Between a robot vacuum's plastic wheel hub and its steel axle sits a centre piece that must pass on 0.9 N m and 100 N without slipping or creeping. The axle's end is knurled to 4.15 mm and stops at a 4.96 mm shoulder, 9.3 mm from the wheel's outer face; the hub offers a boss 12 mm across round the same axis. The wheel is pressed on once at assembly, 300,000 times a year.

A press fit straight into plastic would creep and loosen, so the press belongs in metal. Brass C360 is soft enough for the axle's knurl to bite and turns fast from bar.

- The bore is 3.85 mm, 0.3 mm less than the knurl, with a 0.2 mm lead-in at the shoulder's end.
- The length is 9.3 mm, so the insert meets the shoulder when the wheel is in place.
- The outside is 8 mm. That leaves 2 mm of plastic in the 12 mm boss and about 2 mm of brass round the bore.
- The hub is moulded round it. A knurl takes the torque, 0.9 / 0.004 = 225 N at its surface, and a groove 2 mm wide and 0.7 mm deep stops it sliding out.
- A countersink 5.4 mm wide at the outer face lets a cone of the mould centre and clamp the insert.

The model, in build123d:

```python
"""Hub insert, on the z axis: the wheel's outer face is at z = 4.2, the axle's shoulder at z = 13.5."""

from functools import cache
from build123d import *

AXLE_END_TO = 13.5
WHEEL_Z = (4.2, 22.2)
INSERT_D, INSERT_BORE, INSERT_MOUTH, INSERT_LEAD = 8, 3.85, 5.4, 0.2
INSERT_GROOVE_D, INSERT_GROOVE_Z = 6.6, (6.2, 8.2)


def section(*points):
    """A half section (r, z) for a revolve about z."""
    return Face(Wire.make_polygon([(r, 0, z) for r, z in points]))


def insert_outside():
    r, (g0, g1) = INSERT_D / 2, INSERT_GROOVE_Z
    return [(r, WHEEL_Z[0]), (r, g0), (INSERT_GROOVE_D / 2, g0), (INSERT_GROOVE_D / 2, g1), (r, g1), (r, AXLE_END_TO)]


def insert_bore():
    bore, mouth = INSERT_BORE / 2, INSERT_MOUTH / 2
    return [(bore + INSERT_LEAD, AXLE_END_TO), (bore, AXLE_END_TO - INSERT_LEAD), (bore, WHEEL_Z[0] + mouth - bore), (mouth, WHEEL_Z[0])]


@cache
def make_hub_insert():
    # The knurl is drawn plain
    with BuildPart() as insert:
        revolve(section(*insert_outside(), *insert_bore()), Axis.Z)
    return insert.part


result = make_hub_insert()
```
